One phase's 4000 A must get from an upright copper plate to the customer's lugs at the rear. Keep plain sections at or under 1.5 A/mm².

Datum: the plate's rear face, the pole's middle and the conductor's top face.

- Plate: M12 screws at −68, 0 and 68 across, 52 and 90 below the top. A steel nut plate lies flat behind your part from 41 to 101 below.
- Lugs: two, each 92 wide, on top at ±48 across, centred 660 back; four 14.3 holes at 44.45 each.
- Brace: M10 from below, 406 back. Fuse holder: M8, 406 back, 50 to the right.
- A current transformer with a 214 × 104 window slides on from the rear.
- Two insulating bars, 25 thick, lie across the plate's rear face: one from 2 below the top upward, the other from 120 below the top downward.

A fault pushes up or down with 47 N per mm of run. The brace supports it from 384 back, and rails from 520 to 570. 450 a year.

Two lugs side by side cover 188 mm, so the bar is 190 wide, which still passes the transformer's window. At 16 mm thick it has 3040 mm² and carries 1.32 A/mm². Across the three screw holes in the leg that rises to 1.67, over a short length clamped to the plate.

One bend the easy way turns a short leg into a 700 mm run. The inside radius is 24 mm, one and a half thicknesses. It ends 40 mm below the top, 1 mm above the nut plate, which therefore lies flat. Outside, the bend clears the edge of the upper insulating bar by 0.85 mm; with an inside radius of 21 mm it would touch. The leg stops 110 mm down, 10 mm above the lower bar.

In a fault the longest free span is 368 mm. Taken as held at both ends, 47 × 368² / 12 over 190 × 16² / 6 gives 65 MPa: fit for drawn copper bar, but not for soft annealed bar.

Holes are drilled and tapped in a jig after bending, so the bend's error does not move the lugs. The brace and fuse-holder threads are cut in the bar itself. Joint faces are silvered, though drawn as plain copper.

CAD program (CadQuery, mm):

```python
"""Load bar."""

import cadquery as cq

MOUNT_Y = 600
BUS_W = 190
BUS_T = 16
BUS_R = 24
BUS_END_Y = 1300
LOAD_ROWS = (1213, 1251)
PLATE_BOLTS = (-68, 0, 68)
LOAD_TOP = 1303
NEMA, NEMA_HOLE, LUG_X, PAD_Y = 44.45, 14.3, (-48, 48), BUS_END_Y - 40
NEMA_4 = [(a * NEMA / 2, b * NEMA / 2) for a in (-1, 1) for b in (-1, 1)]
BRACE_BOLT_Y = 1006
TAP_X = 50
TAP_STUD = (8, 12)

run_end = BUS_END_Y - MOUNT_Y
leg_end = LOAD_ROWS[0] - 20 - LOAD_TOP
bend = BUS_R + BUS_T

# A bar bent flat: a leg at y = 0 and a run to the rear
bar = (
    cq.Workplane("YZ")
    .moveTo(run_end, 0)
    .lineTo(bend, 0)
    .tangentArcPoint((0, -bend), relative=False)
    .lineTo(0, leg_end)
    .lineTo(BUS_T, leg_end)
    .lineTo(BUS_T, -bend)
    .tangentArcPoint((bend, -BUS_T), relative=False)
    .lineTo(run_end, -BUS_T)
    .close()
    .extrude(BUS_W / 2, both=True)
)

# Two NEMA four-hole pads, the brace bolt and the tap stud
bar = (
    bar.copyWorkplane(cq.Workplane("XY"))
    .pushPoints([(x + a, PAD_Y - MOUNT_Y + b) for x in LUG_X for a, b in NEMA_4])
    .hole(NEMA_HOLE, BUS_T)
    .copyWorkplane(cq.Workplane("XY"))
    .pushPoints([(0, BRACE_BOLT_Y - MOUNT_Y)])
    .hole(10, BUS_T)
    .copyWorkplane(cq.Workplane("XY"))
    .pushPoints([(TAP_X, BRACE_BOLT_Y - MOUNT_Y)])
    .hole(TAP_STUD[0], BUS_T)
)

# Plate bolts through the leg
result = (
    bar.copyWorkplane(cq.Workplane("XZ"))
    .pushPoints([(x, z - LOAD_TOP) for x in PLATE_BOLTS for z in LOAD_ROWS])
    .hole(13.5, BUS_T)
)
```
